Our drone's pesticide tank is rotationally moulded in HDPE, too coarse to carry a thread or a sealing face. It needs a neck at each of its three openings.

Datum: the neck's lip, z = 0, outward positive. The tank's face lies at z = -28, with a 4 mm wall, an 85 mm hole and flat ground out to 92 mm across. Caps have an M104 x 4 thread, 20 mm deep, and press a soft gasket, 77 mm inside and 99 mm outside, onto the lip. At the bottom opening a 78 mm spigot also reaches 4 mm into the neck.

Caps are done up hard by hand, many times a day. Liquid stands up to 0.35 m above the lowest neck, and nothing may leak or corrode. Make it for 9,000 a year.

HDPE welds reliably only to itself, so the ring is HDPE and is spin-welded to the tank: no screws, no glue, no extra gasket. Turning it from thick tube gives what the tank's moulding can't, a flat lip and a thread true to each other.

The 80 mm bore clears the 78 mm spigot by 1 mm all round. The lip is 10 mm wide, out to a 2 mm chamfer that starts the cap. The M104 x 4 thread runs 19 mm down, and below it the neck narrows to 96 mm.

A short pilot, 84.6 mm across and 3 mm deep, centres the ring in the tank's hole while it spins. The face around it makes the weld.

The model, in build123d:

```python
"""Neck ring."""

from build123d import *

NECK_D = 104
NECK_BORE = 80
NECK_THREAD = 19
NECK_RING = 28
NECK_HOLE = 85


def outline(plane, points, r=0, inset=0):
    """A polygon, with its corners rounded to r, then drawn in by inset."""
    turn = sum(a[0] * b[1] - a[1] * b[0] for a, b in zip(points, [*points[1:], points[0]]))
    with BuildSketch(plane) as sketch:
        Polygon(*(points if turn > 0 else points[::-1]), align=None)
        if r:
            fillet(sketch.vertices(), r)
        if inset:
            offset(amount=-inset)
    return sketch.sketch


def section(points):
    """Half a section, as (radius, z), to revolve about Z."""
    return outline(Plane.XZ, points)


RING_FOOT = [(NECK_HOLE / 2 - 0.8, -NECK_RING - 3), (NECK_HOLE / 2 - 0.2, -NECK_RING - 2.4), (NECK_HOLE / 2 - 0.2, -NECK_RING), (48, -NECK_RING), (48, -NECK_THREAD), (NECK_D / 2, 2 - NECK_THREAD)]
RING_LIP = [(NECK_D / 2 - 2, 0), (NECK_D / 2, -2)]

with BuildPart() as ring:
    revolve(section([(NECK_BORE / 2, RING_FOOT[0][1]), *RING_FOOT, *RING_LIP[::-1], (NECK_BORE / 2, 0)]))

result = ring.part
```
